- Job: fills the gap between a side plate's end edge and the folded end wall of a small tracked robot's hull, so that the screws do not pull the wall out of shape.
- Gap: 0.5 mm nominal. It varies with the folding, so the piece is chosen at assembly.
- Side plate: 6 mm thick. The end wall reaches 2 mm past the plate's outer face.
- Screws: two M3, 40 mm apart, on the middle of the plate's edge, 3 mm from its outer face. They are already in place, loose, when the gap is filled.
- Access: only from the plate's outer side.
- Room along the edge: 16 mm below the lower screw, 9 mm above the upper one.
- Load: the screws' clamping force only.
- Environment: site dust and splashes; the joint gets sealant.
- Number: 200 a year.

The gap has to be filled after the screws are in, and from one side. A strip with closed holes would mean taking the screws out again, so each screw gets an open slot, 3.4 mm wide, and the strip slides in over both.

It is cut by laser from 0.5 mm 5052-H32 sheet. The same outline can be cut from other thicknesses for hulls that fold long or short.

The strip is 54 mm long, 7 mm past each screw, which stays inside the room. At 8 mm wide it covers the plate's full 6 mm edge and ends flush with the wall's edge, where fingers can reach it. The slots end in a half round centred on the strip's middle. That is 1 mm beyond the screws' line, so the strip reaches its place before the slots touch the screws.

The model, in CadQuery:

```python
"""Wall packer. x is the height above the floor, with the lower screw at 65; y = 0 is the strip's middle, and the slots open toward +y, the hull's inside."""

import cadquery as cq

WALL_PLAY = 0.5
END_SCREW_Z = (65, 105)
PACKER_W = 8
PACKER_END = 7
CLEAR = {3: 3.4, 4: 4.5, 5: 5.5, 6: 6.6}
stations = END_SCREW_Z
wide = PACKER_W
hole = CLEAR[3]
t = WALL_PLAY

slots = (
    cq.Workplane("XY")
    .pushPoints([(s, wide / 2) for s in stations])
    .slot2D(wide + hole, hole, 90)
    .extrude(t)
)

strip = (
    cq.Workplane("XY")
    .center((stations[0] + stations[-1]) / 2, 0)
    .rect(stations[-1] - stations[0] + 2 * PACKER_END, wide)
    .extrude(t)
    .cut(slots)
)

result = strip
```
